This is the high-voltage coil of a 3 kVA control transformer, 8,400 to 120 V, 60 Hz, with 4,760 turns. One end is live, the other earthed. It has to withstand a 95 kV impulse.

It shares its axis with the secondary, which lies inside it: 124 mm outside diameter, 220 long. Both are later cast into one resin cylinder, 234 in diameter and 266 long, with earthed core steel beyond both ends.

Two brass terminals are cast in as well, and the winding's leads must meet their inner ends:

- live: on the cylinder's side at mid-length, pointing radially at the fuse; inner end at radius 111
- earthed: in one end face at radius 88, 135 degrees anticlockwise from the live one, looking at that face; inner end 115 from mid-length

The cabinet stands outdoors at -30 to 40 °C. Yearly need: 150.

Insulation sets the diameters here, more than current does. At 3,000/8,400 = 0.36 A the wire is thin, but the coil must stand off 95 kV from everything round it. It is layer wound from copper wire and then cast in resin.

- **Bore 166:** this leaves (166 - 124)/2 = 21 mm of resin to the secondary, or 95/21 = 4.5 kV/mm on impulse.
- **Outside 186, length 200:** 24 mm of resin remain round it and 33 mm at each end, toward the earthed core.
- **Room for the turns:** 10 x 200 mm shared by 4,760 turns is 0.42 mm² each. If half of that is copper, the current density is about 1.7 A/mm².
- **Leads:** both are 5 mm thick. The live one leaves radially at mid-length, as far as possible from the core steel at the ends, and is only about 20 mm long. As drawn, it also reaches 2 mm into the winding, through about three layers of 0.6 mm wire, and would short them. Before the coil is made, it must be shortened to end on the outermost layer, at radius 93, and be soldered to the last turn only. The earthed one runs out through an end. With the live end outside, the earthed end is at the bore. A straight lead in line with the terminal would leave the winding between radii 85.5 and 90.5, in the middle of the layers, and touch some at up to 7.5/10 of the voltage, or 71 kV on impulse. So this lead starts at the end turn of the innermost layer, centred at radius 80, and crosses to the terminal at 88 only beyond 110 mm from mid-length. That leaves 10 mm of resin over the live layers, or 95/10 = 9.5 kV/mm on impulse, the tightest place outside the layers. A 5 mm rod can't be bent so sharply, so the lead is cut from copper plate. It stands 0.5 mm inside the bore, and only the end turn is soldered to it. Over the live layers its edges, drawn square, must be rounded by about 1 mm before casting, as the field crowds at a sharp edge.

CAD program (build123d, mm):

```python
"""Primary winding."""

from math import radians, sin, tan
from build123d import *


O = (0, 0)
COIL_D = 234
COIL_L = 266
PRIMARY = (186, 166, 200)
NEUTRAL_R, NEUTRAL_WAY = sum(PRIMARY[:2]) / 4, -45  # the earthed terminal's radius and angle
LIVE_POST = COIL_D / 2 + 12
COIL_TERMINAL, LEAD_D = (14, 18), 5  # a brass socket for M6, cast in on each of the windings' leads
BORE_LEAD, TURN = 80, 0.6  # the radius at which the earthed lead leaves the bore, and the wire over its enamel


def front(y):
    """The plane of x and z at y; it extrudes toward -y."""
    return Plane.XZ.offset(-y)


def across(axis, at):
    return {"x": Plane.YZ.offset(at), "y": front(at), "z": Plane.XY.offset(at)}[axis]


def run(section, axis, start, end, mode=Mode.ADD):
    """Extrudes a section along an axis; it is drawn in the other two, in the order x, y, z."""
    extrude(across(axis, start) * section, amount=end - start, dir=[float(axis == a) for a in "xyz"], mode=mode)


def boss(d, axis, start, end, places=(O,), mode=Mode.ADD):
    with BuildSketch() as circles:
        with Locations(*places):
            Circle(d / 2)
    run(circles.sketch, axis, start, end, mode)


def outline(*corners):
    """A face through corners (u, v), or (u, v, radius) where rounded."""
    ends, edges = [], []
    for before, here, after in zip(corners[-1:] + corners[:-1], corners, corners[1:] + corners[:1]):
        p = Vector(*here[:2])
        if len(here) < 3 or not here[2]:
            ends.append((p, None, p))
            continue
        a, b = (Vector(*before[:2]) - p).normalized(), (Vector(*after[:2]) - p).normalized()
        half = radians(a.get_angle(b)) / 2
        ends.append((p + a * (here[2] / tan(half)), p + (a + b).normalized() * (here[2] / sin(half) - here[2]), p + b * (here[2] / tan(half))))
    for (start, middle, end), following in zip(ends, ends[1:] + ends[:1]):
        if middle is not None:
            edges.append(Edge.make_three_point_arc(start, middle, end))
        if (following[0] - end).length > 1e-6:
            edges.append(Edge.make_line(end, following[0]))
    return Face(Wire(edges))


def turn(section, mode=Mode.ADD):
    """Revolves a section (radius, z) about z."""
    revolve(Plane.XZ * section, Axis.Z, mode=mode)


def winding(outer, inner, length):
    """A coil about its middle."""
    turn(outline((inner / 2, -length / 2), (outer / 2, -length / 2), (outer / 2, length / 2), (inner / 2, length / 2)))


def earthed_lead():
    """Cut from plate. It is joined to the innermost layer's end turn only, and crosses to its terminal clear of the live layers."""
    half, end, top = LEAD_D / 2, PRIMARY[2] / 2, COIL_L / 2 - COIL_TERMINAL[1]
    inside, outside, joint, tip = BORE_LEAD - half, BORE_LEAD + half, PRIMARY[1] / 2 + TURN / 2, NEUTRAL_R + half
    leg = [(inside, end - 5), (outside, end - 5), (outside, end - TURN), (joint, end - TURN), (joint, end), (outside, end)]
    foot = [(outside, top - LEAD_D), (tip, top - LEAD_D, 2), (tip, top), (inside, top)]
    extrude(Rot(0, 0, NEUTRAL_WAY) * (Plane.XZ * outline(*leg, *foot)), amount=half, both=True)


with BuildPart() as part:
    winding(*PRIMARY)
    earthed_lead()
    boss(LEAD_D, "x", COIL_TERMINAL[1] - LIVE_POST, 2 - PRIMARY[0] / 2)

result = part.part
```
